Where a robot's aluminium forearm rolls on its elbow, a lip seal keeps dust and splashes out of the gear. The seal needs a running surface fixed to the forearm.

Sizes along the roll axis, from the end face of the forearm's neck, positive into the forearm:
- Forearm: a seat of 85.03 mm bore, 6 deep, followed by a bore of 81.
- Seal: for an 85 mm shaft, held in the elbow from −8 to −3. Its free lip measures about 84 mm, and it is pushed on from the elbow's side at assembly.
- The reducer's ring, 80 mm across, is already in place, and the new part must pass over it.
- Motion: ±170° at up to 400°/s, back and forth; drag about 0.4 N m.
- Abrasive dust from welding and grinding.
- 150 a year.

A lip that carries dust would soon groove the forearm's aluminium, so the running surface is a separate ring of C45, hardened to at least 55 HRC, as a lip in abrasive dust needs. It is turned from cold-drawn tube and keeps the tube's 81 mm bore, which clears the reducer's ring by 0.5 mm all round. The outside is 85 mm, so the wall is only 2 mm.

The track is plunge-ground, because the spiral that turning leaves would pump grease or water past the lip. The surface speed is 0.0425 × 7.0 = 0.3 m/s.

The ring is 15 mm long: 6 are bonded into the seat and 9 stand out under the seal. The drag is 0.4 / 0.0425 = 9 N on 1600 mm² of adhesive, which is next to nothing. At its free end the outside tapers over 2 mm to 83.8 mm. That is less than the free lip, which slides on without folding over.

The model, in build123d:

```python
"""Seal ring of the roll axis, J4. z = 0 is its free end, at -9 from the end face of the forearm's neck; z points into the forearm."""

from types import SimpleNamespace as Sizes
from build123d import *

LEAD_IN = 0.5
NECK_BORE = 81
SEAL_RING = Sizes(across=85, long=15, deep=6, lead=(0.6, 2))


def broken(points):
    """An anticlockwise half section (r, z) with a lead-in on each square outer corner."""
    out = []
    for a, p, b in zip(points[-1:] + points, points, points[1:] + points[:1]):
        back, on = Vector(a) - Vector(p), Vector(b) - Vector(p)
        if p[0] and on.cross(back).Z > 0.99 * on.length * back.length:
            size = min(LEAD_IN, round(0.3 * min(on.length, back.length), 1))
            out += [(round(q.X, 3), round(q.Y, 3)) for q in (Vector(p) + back.normalized() * size, Vector(p) + on.normalized() * size)] if size else [p]
        else:
            out.append(p)
    return out


def half_section(points):
    with BuildSketch(Plane.XZ) as sketch:
        Polygon(*broken(points), align=None)
    return sketch.sketch


def seal_ring_section(stock=0):
    r, (slope, long) = SEAL_RING.across / 2 + stock, SEAL_RING.lead
    return [(NECK_BORE / 2, 0), (r - slope, 0), (r, long), (r, SEAL_RING.long), (NECK_BORE / 2, SEAL_RING.long)]


points = seal_ring_section()

with BuildPart() as piece:
    revolve(half_section(points), Axis.Z)

result = piece.part
```
